- Collects the air from a robot vacuum's fan, leads it to the exhaust and carries the fan motor. 100,000 a year.
- Datum: fan axis, at the top of three chassis posts; x rearward, y right, z up, in mm.
- Posts at (23, 38.5), (-23.9, 34.4) and (-21, -30.6). Chassis floor at z -17.5.
- Impeller: 61.4 across, z 3 to 12.1, clockwise from above, 16,500 rpm.
- A flat lid closes this part at z 12.5, held by the same three screws, ST2.9 x 22.
- Motor below: 22 across, top at z -1.5, 3 mm shaft. Its board has three ears at radius 16, every 120° from +x, with their upper faces at z -13. An ST2.2 x 8 screw holds each ear from below.
- Exhaust chamber: at the chassis floor its wall stands from y -82.4 to -84.4, and it leans 3° toward -y as it rises. It has an opening that reaches down to the chassis floor, from x 13.9 to 40.1 there and 0.3 mm less at each side by z 12.5. This part must fill it.
- Clean air, about 2 kPa.

Air leaves the impeller all round and must gather toward one exit. A true spiral is not needed at this size. I use a round chamber of 36.6 mm radius whose centre is shifted by 2.5 and 3 mm, so the gap round the impeller varies from 2 to about 10 mm. A straight spout leaves it at a tangent on the side where the blades move toward -y. It is about 21 mm wide and 10.5 high inside, and ends about level with the inner face of the exhaust chamber's leaning wall: 0.2 mm past it at the bottom, 0.6 mm short of it at the top.

The part is an open tray in ABS with 2 mm walls, moulded without slides. The lid closes it, and the three long screws pass through both into the posts. Three bosses reach down to the motor's ears, and a 9 mm hole passes the shaft.

Under the spout's end a foot runs down to the chassis floor. It carries the long spout and closes the rest of the exhaust opening, but for a slit at each side, 0.4 mm wide beside the spout and up to 0.9 mm at the chassis floor. The slits let the exhaust chamber drop over the spout, and some clean air leaks through them into the robot.

CAD program (FreeCAD, mm):

```python
"""Fan scroll, drawn about the fan's axis. Here z counts from the ground: the brief's z 0 is SCROLL_Z, 38 mm up."""

import FreeCAD as App
import Part
from FreeCAD import Vector
from math import cos, radians, sin, tan

DRAFT = 0.6
COVE = 1  # radius of the inside corner between walls and floor
CLEAR = 3.2
BOSS = 6.2
SMALL_PILOT = 1.7
SMALL_BOSS = 4.6
FLOOR = 20.5
VOLUTE_OFF = (2.5, 3)
VOLUTE_R = 36.5
SCROLL_Z = 38
DUCT_Z = 52.5
FAN_SCREW_R, FAN_SCREW_ANGLES = 41, (60, 130, 235)
FAN_MOTOR_Z, FAN_MOTOR_SCREW_R = 25, 16
SPOUT = 88.5
UP = Vector(0, 0, 1)


def polar(radius, angle, about=(0, 0)):
    return about[0] + radius * cos(radians(angle)), about[1] + radius * sin(radians(angle))


FAN_SCREWS = [polar(FAN_SCREW_R, a, VOLUTE_OFF) for a in FAN_SCREW_ANGLES]
FAN_MOTOR_SCREWS = [polar(FAN_MOTOR_SCREW_R, a) for a in (0, 120, 240)]


def prism(points, z0, z1, angle=DRAFT):
    """The outline (counterclockwise) at z0, drawn in by the draft angle on its way to z1."""
    inset = abs(z1 - z0) * tan(radians(angle))
    start = [Vector(x, y, z0) for x, y in points]
    normals = [UP.cross(b - a).normalize() for a, b in zip(start, start[1:] + start[:1])]
    end = [
        p + (m + n) * (inset / (1 + m.dot(n))) + Vector(0, 0, z1 - z0)
        for p, m, n in zip(start, normals[-1:] + normals[:-1], normals)
    ]
    loops = [start, end]
    for i in range(len(start)):
        j = (i + 1) % len(start)
        loops.append([start[i], start[j], end[j], end[i]])
    faces = [Part.Face(Part.makePolygon(loop + loop[:1])) for loop in loops]
    return Part.makeSolid(Part.makeShell(faces))


def rounded_end(body, z, radius):
    """The body with the rim of its flat end at z rounded."""
    return body.makeFillet(radius, [e for e in body.Edges if abs(e.CenterOfMass.z - z) < 1e-3])


def block(x0, x1, y0, y1, z0, z1, angle=DRAFT):
    return prism([(x0, y0), (x1, y0), (x1, y1), (x0, y1)], z0, z1, angle)


def peg(d, z0, z1, at=(0, 0), angle=DRAFT, seam=0):
    """A round post or core pin, d across at z0, with its seam line at the given angle."""
    (low, r_low), (high, r_high) = sorted([(z0, d / 2), (z1, d / 2 - abs(z1 - z0) * tan(radians(angle)))])
    cone = Part.makeCone(r_low, r_high, high - low, Vector(at[0], at[1], low))
    return cone.rotated(Vector(at[0], at[1], 0), UP, seam) if seam else cone


def pegs(points, d, z0, z1, angle=DRAFT):
    """Round posts or core pins, d across at z0."""
    return [peg(d, z0, z1, p, angle) for p in points]


def pilots(points, d, mouth, bottom):
    """Cored screw holes, d across at the mouth."""
    return pegs(points, d, mouth, bottom, 0.55)


def waisted(points, d, parting, *ends):
    """Through holes, d across at the parting, that widen from there to each end given."""
    return [pin for end in ends for pin in pegs(points, d, parting, end, -0.55)]


def volute(grow, z0, z1, mouth=0):
    x, y = VOLUTE_OFF
    # the seam lies inside the spout, so the round wall stays in one piece
    drum = peg(2 * (VOLUTE_R + grow), z0, z1, VOLUTE_OFF, seam=-45)
    spout = prism(
        [
            (x + 14 - grow, y - SPOUT - mouth),
            (x + VOLUTE_R + grow - 1.5, y - SPOUT - mouth),
            (x + VOLUTE_R + grow - 0.2, y),
            (x + 14 - grow, y),
        ],
        z0,
        z1,
    )
    return drum.fuse(spout).removeSplitter()


floor, top = SCROLL_Z + 2, DUCT_Z - 2

# the screw posts have their seams inside the volute
posts = [peg(BOSS + 0.4, SCROLL_Z, top, p, seam=a + 180) for p, a in zip(FAN_SCREWS, FAN_SCREW_ANGLES)]
scroll = volute(2, SCROLL_Z, top).fuse(posts).removeSplitter()

# motor screw bosses, with the corner at their feet rounded
boss_d = SMALL_BOSS + 0.3
scroll = scroll.fuse(pegs(FAN_MOTOR_SCREWS, boss_d, SCROLL_Z, FAN_MOTOR_Z)).removeSplitter()
feet = [
    e
    for e in scroll.Edges
    if isinstance(e.Curve, Part.Circle)
    and abs(e.Curve.Radius - boss_d / 2) < 1e-3
    and abs(e.CenterOfMass.z - SCROLL_Z) < 1e-3
]
scroll = scroll.makeFillet(COVE / 2, feet)

x, y = VOLUTE_OFF
foot = block(x + 12, x + VOLUTE_R + 0.4, y - SPOUT, y - SPOUT + 2, SCROLL_Z, FLOOR)  # a foot carries the spout, and closes the exhaust duct under it
scroll = scroll.fuse(foot).removeSplitter()

scroll = scroll.cut(rounded_end(volute(0.1, top, floor, 5), floor, COVE))
scroll = scroll.cut(
    [
        Part.makeCylinder(9 / 2, floor - SCROLL_Z, Vector(0, 0, SCROLL_Z)),
        *waisted(FAN_SCREWS, CLEAR, SCROLL_Z, top),
        *pilots(FAN_MOTOR_SCREWS, SMALL_PILOT, FAN_MOTOR_Z, SCROLL_Z),
    ]
)

result = scroll.removeSplitter()
Part.show(result)
```
